The rear end of a wheeled lift table's base rests on two swivel casters, and this part joins them to the base's two rails. In mm, x runs forward from the rails' rear ends, y from the table's middle, z up from the rails' undersides.
- Rails: 60 high, webs at y ±234 to ±240.
- Casters underneath: M10 bolts at x 18 and 88, y ±289 and ±379. Their plates reach x 100 and y ±391.
- Each caster pushes up with (1000 + 275) kg x 9.81 / 4 = 3.1 kN within 45 of y ±334.
- Beyond 60 from the swivel axes, at x 53, the casters sweep up to z -38.
- Two push-handle brackets, 60 wide, are welded to its back at y ±188, z 10 to 60.
- A foot pump hangs from its underside, between y -102 and 38.
- Wet floors with road salt; 500 a year.

The casters stand outside the rails, so this part works as a short cantilever at each end: with the wheel swung outward, 3.1 kN x 142 mm from the rail's web is 0.44 kNm. A flat plate of 131 x 6 has only 0.79 cm3 and would reach about 560 N/mm2, more than S355 yields at. I therefore laser cut 6 mm sheet and fold it into a Z, with one edge up and the other down.

The rear edge stands 60 mm above the deck, as high as the rails. It closes their ends and gives the handle brackets a flat seat. The front edge turns down to z -30, which stays above the sweep of the casters. Its bend begins 11.5 mm ahead of the caster plates, so they lie flat.

The beam is 800 mm long and covers the plates, which reach y ±391. Eight holes of 11 mm take the caster bolts. It is powder coated with the base against salt.

CAD program (build123d, mm):

```python
"""Rear beam. Here x = 0 is the back of the upright, 6 behind the rails' rear ends; y and z start as in the brief."""

from build123d import *

SIDES = (-1, 1)  # near, far
UP = (0, 0, 1)
DOWN = (0, 0, -1)
BASE_W = 800
BASE_REAR = -803
BEAM_T = 6
BEAM_R = 7.5
REAR_BEAM_L = 131
BEAM_LIP = 30
RAIL_H = 60
SWIVEL_X = -744
SWIVEL_Y = 334
CASTER_HOLES = (70, 90)
CASTER_HOLE_D = 11


def folded(line, t, r):
    """The section of a sheet t thick that follows a middle line, with bends of inner radius r."""
    points = [Vector(*p) for p in line]
    ways = [(b - a).normalized() for a, b in zip(points, points[1:])]
    corners = []
    for side in SIDES:
        row = []
        for p, a, b in zip(points, ways[:1] + ways, ways + ways[-1:]):
            turn = a.cross(b).Z * side
            row.append((p + Vector(UP).cross(a + b) * (side * t / 2 / (1 + a.dot(b))), 0 if abs(turn) < 1e-9 else r if turn > 0 else r + t))
        corners += row[::-side]
    face = Face(Wire.make_polygon([p for p, _ in corners]))
    for p, radius in corners:
        if radius:
            face = face.fillet_2d(radius, [face.vertices().sort_by_distance(p)[0]])
    return face


def drilling(at, way, *steps):
    """The room of a stepped hole that enters at a point: steps (diameter, depth), each with how it is cut if not by a twist drill."""
    first, *rest = [Solid.make_cylinder(d / 2, depth, Plane(at, z_dir=way)) for d, depth, *_ in steps]
    return first.fuse(*rest) if rest else first


CORNERS = [(e, s) for e in SIDES for s in SIDES]  # rear near, rear far, front near, front far
CASTER_BOLTS = [(SWIVEL_X + a * CASTER_HOLES[0] / 2, s * SWIVEL_Y + b * CASTER_HOLES[1] / 2) for s in SIDES for a, b in CORNERS]
length = REAR_BEAM_L
holes = [(x - BASE_REAR, y) for x, y in CASTER_BOLTS]

mid = BEAM_T / 2
with BuildPart() as part:
    extrude(Plane.XZ * folded([(mid, RAIL_H), (mid, -mid), (length - mid, -mid), (length - mid, -BEAM_LIP)], BEAM_T, BEAM_R), BASE_W / 2, both=True)
    for x, y in holes:
        add(drilling((x, y, 0), DOWN, (CASTER_HOLE_D, BEAM_T)), mode=Mode.SUBTRACT)

result = part.part
```
